Each shoulder of a show figure hangs from two horizontal rails, one in front and one behind; with two shoulders that makes four a year. Distances run outward from the figure's middle. At 25 mm the rail lies on a 20 mm square post with an M5 thread in its top, and a 6 mm neck plate lies on the rail; one screw from above clamps all three. At 155 mm a 20 mm square cross rail with an M5 thread in its end meets the rail's inner side. At 175 mm a hinge fork butts against the rail's end; it brings one central M5 screw and two tabs, 5.9 mm wide and 5 mm long, that lie 5 to 10 mm either side of it. The hinge is 45 mm further out. It pulls outward with 121 N and down with up to 20 N. Thin cover plates are fixed on top and behind, at places settled during fitting.

Strength doesn't decide this rail. The moment beside the post is 20 N x 185 mm = 3.7 N m, which gives 5 MPa in a 20 mm slotted profile of 737 mm³. The joints decide it. The profile's 6 mm slots take the fork's tabs, so one screw is enough to hold the fork without turning, and they take nuts for the cover plates anywhere.

The piece is 6063-T6, sawn to 160 mm, from 15 to 175 mm, so it covers the post's full width. Its outer end is tapped M5, 14 mm deep, in the profile's own core. The hole over the post is plain, 5.5 mm, because the neck plate takes the screw's head. The hole at 155 mm is counterbored 9 mm across and 6 mm deep, so that head sinks to the slot's floor.

The part in FreeCAD (millimetres):

```python
"""Broad shoulder rail. It is drawn along z, from its inner end at z = 0, which lies 15 mm from the figure's middle; +x faces away from the cross rail, and y is upright."""

import math
import FreeCAD as App
import Part
from FreeCAD import Vector

X = Vector(1, 0, 0)
Y = Vector(0, 1, 0)
Z = Vector(0, 0, 1)
BAR, HALF = 20, 10
SLOT, LIP, SLOT_DEPTH, CAVITY, WEB, CORE_HOLE = 6, 1.6, 6, 11, 1.7, 4.2
BAR_EDGE = 1
SEAT, GRIP = HALF - SLOT_DEPTH, BAR - SLOT_DEPTH  # from a bar's axis to the floor of its slot, where a screw head bears; and the metal under that head
M5 = 5
M5_CLEAR = 5.5
M5_SINK = 9
TAP_DEPTH = 14
SPINE_X = 25
CLEVISES = {"Small clevis": (16, 20, 24, 6.5)}  # bore of its cylinder, width, pin height, lug radius
FORK_L = 45
SPREAD_REACH = 161  # from a hinge back to the pin of its cylinder
BROAD_HINGE_X = SPINE_X + HALF + CLEVISES["Small clevis"][2] + SPREAD_REACH
BROAD_RAIL_X = BROAD_HINGE_X - FORK_L
BROAD_END_RAIL_X = BROAD_RAIL_X - BAR

start = SPINE_X - HALF
length = BROAD_RAIL_X - start


def drill(shape, at, way, diameter, depth):
    """A flat-ended hole, from the point where it enters and the way that its mouth faces."""
    return shape.cut(Part.makeCylinder(diameter / 2, depth, at, way * -1))


def profile_outline():
    """The corners of the slotted profile, anticlockwise."""
    slope = WEB / math.sqrt(2)
    half_slot = [(SLOT / 2, 0), (SLOT / 2, LIP), (CAVITY / 2, LIP), (CAVITY / 2, HALF - CAVITY / 2 - slope), (SEAT - slope, SLOT_DEPTH)]
    slot = [(-u, depth) for u, depth in half_slot] + half_slot[::-1]
    side = [(HALF - depth, u) for u, depth in slot] + [(HALF, HALF)]
    points = []
    for _ in range(4):
        points += [Vector(round(x, 3), round(y, 3), 0) for x, y in side]
        side = [(-y, x) for x, y in side]
    return points


points = profile_outline()
bar = Part.Face(Part.makePolygon(points + points[:1])).extrude(Z * length)
corners = [e for e in bar.Edges if abs(e.CenterOfMass.x) + abs(e.CenterOfMass.y) > BAR - 0.01]
bar = bar.makeFillet(BAR_EDGE, corners)
bar = bar.cut(Part.makeCylinder(CORE_HOLE / 2, length))

bar = drill(bar, Z * length, Z, M5, TAP_DEPTH)
bar = drill(bar, Vector(0, HALF, SPINE_X - start), Y, M5_CLEAR, BAR)
end_rail_hole = Vector(HALF, 0, BROAD_END_RAIL_X - start)
bar = drill(bar, end_rail_hole, X, M5_CLEAR, BAR)
bar = drill(bar, end_rail_hole, X, M5_SINK, BAR - GRIP)

result = bar.removeSplitter()
Part.show(result)
```
